- Links shoulder and elbow of a humanoid robot's balancing arm. 8 a year, for left and right arms.
- Datum: the shoulder's axis, on the face of its hub; lengths down the hanging arm.
- Hub: 26 mm across, with four M2.5 screws on a 20 mm circle, two of them in line with the arm.
- Elbow: an M6 clamp screw, 207 mm down. The forearm's eye rests on the arm there, 28 mm out from the datum. The screw's axis is tilted by 7 degrees, so that the forearm hangs clear of the thigh.
- A plastic cover is held from behind by two M3 screws, 55 and 130 mm down.
- Loads: 2 Nm from the shoulder; in a fall, 50 N sideways on the forearm's tip, 400 mm down.

The elbow's offset and tilt need only one 7 degree bend, 30 mm below the shoulder. So the arm is a strip of 6.35 mm 6061-T6, laser-cut, bent at 16 mm radius and then drilled. A milled arm would waste most of a block.

The strip is 26 mm wide, with a round head at the shoulder, and tapers to an 8 mm radius at the elbow. Two windows lighten it and leave rails of 6.5 mm, a little less near the elbow. The sideways push is worst at the first window: 50 N x 0.34 m = 17 Nm on 87 mm³, or 195 MPa, still below the 240 MPa that 6061 bears in the T6 temper before it yields.

The cover's threads go 10 mm into the edge, deeper than the rails. They therefore lie in solid metal, one above the first window and one in the 16 mm bridge between the two. Both edges are tapped, so the same piece serves either arm.

The model, in build123d:

```python
"""Upper arm."""

import math
from functools import cache
from build123d import *

T6 = 6.35
CLEAR = {2.5: 2.9, 3: 3.4, 4: 4.5, 5: 5.5, 6: 6.6}  # ISO 273 clearance holes
UPPER_ARM = 208
HORN_PCD = 20
ARM_COVER_SCREWS = (25, 100)
ARM_HALF = 13
ARM_BEND_AT, ARM_SPLAY, ARM_BEND_R = 30, 7, 16  # the arms hang outward, clear of the thighs
Y = Vector(0, 1, 0)
Z = Vector(0, 0, 1)
DOWN = (Align.CENTER, Align.CENTER, Align.MAX)
CUT = Mode.SUBTRACT


def ring_of(diameter, count=4, start=45):
    """Points on a pitch circle."""
    turns = [math.radians(start + k * 360 / count) for k in range(count)]
    return [(diameter / 2 * math.cos(t), diameter / 2 * math.sin(t)) for t in turns]


def both_y(points):
    """An outline from its +y half."""
    return [*points, *[(p[0], -p[1], *p[2:]) for p in reversed(points)]]


def outline(points, r=0):
    """A flat polygon with corners of radius r, or of a corner's own third number."""
    turn = sum(a[0] * b[1] - b[0] * a[1] for a, b in zip(points, [*points[1:], points[0]]))
    with BuildSketch() as sketch:
        Polygon(*[p[:2] for p in (points if turn > 0 else points[::-1])], align=None)
        for p in points:
            if radius := p[2] if len(p) > 2 else r:
                fillet(sketch.vertices().sort_by_distance((p[0], p[1], 0))[0], radius)
    return sketch.sketch


def corners(x0, x1, y0, y1):
    return [(x0, y0), (x1, y0), (x1, y1), (x0, y1)]


def holes(points, way, d, depth, lead=0):
    """Holes sunk at the points into a face that looks along way, with a 90 degree lead-in or countersink."""
    with Locations(*[Plane(tuple(p), z_dir=way) for p in points]):
        Cylinder(d / 2, depth, align=DOWN, mode=CUT)
        if lead:
            Cone(d / 2, d / 2 + lead, lead, align=DOWN, mode=CUT)


def level(points, z):
    return [(x, y, z) for x, y in points]


HORN_SCREWS = ring_of(HORN_PCD, 4, 0)
ARM_SETBACK, ARM_LEG = ARM_BEND_R * math.tan(math.radians(ARM_SPLAY / 2)), UPPER_ARM - ARM_BEND_AT
ARM_SLANT = Plane(Pos(ARM_BEND_AT, 0, T6) * Rot(0, -ARM_SPLAY, 0))  # the outer face beyond the bend


def arm_root(end):
    with BuildSketch() as root:
        Circle(15)
        add(outline(both_y([(0, 15), (20, ARM_HALF), (end, ARM_HALF)])))
    return root.sketch


def arm_leg(start):
    """x runs from the bend to the elbow."""
    with BuildSketch() as leg:
        add(outline(both_y([(start, ARM_HALF), (ARM_LEG - 50, ARM_HALF), (ARM_LEG, 8)])))
        with Locations((ARM_LEG, 0)):
            Circle(8)
        for x0, x1 in ((33, 92), (108, 142)):
            add(outline(corners(x0, x1, -6.5, 6.5), 6), mode=CUT)
    return leg.sketch


@cache
def make_upper_arm():
    """x runs from the shoulder to the elbow, and it is bent outward; inside the cover"""
    tangent = ARM_BEND_AT - ARM_SETBACK
    with BuildPart() as piece:
        extrude(arm_root(tangent), amount=T6)
        revolve(piece.faces().sort_by(Axis.X)[-1], Axis((tangent, 0, T6 + ARM_BEND_R), -Y), ARM_SPLAY)
        extrude(ARM_SLANT * arm_leg(ARM_SETBACK), amount=T6, dir=-ARM_SLANT.z_dir)
        holes([(0, 0, T6)], Z, 8, T6)
        holes(level(HORN_SCREWS, T6), Z, CLEAR[2.5], T6)
        holes([ARM_SLANT.from_local_coords((ARM_LEG, 0, 0))], ARM_SLANT.z_dir, CLEAR[6], T6)
        for s in (1, -1):  # one edge for each hand
            holes([ARM_SLANT.from_local_coords((along, s * ARM_HALF, -T6 / 2)) for along in ARM_COVER_SCREWS], Y * s, 3, 10)
    return piece.part


result = make_upper_arm()
```
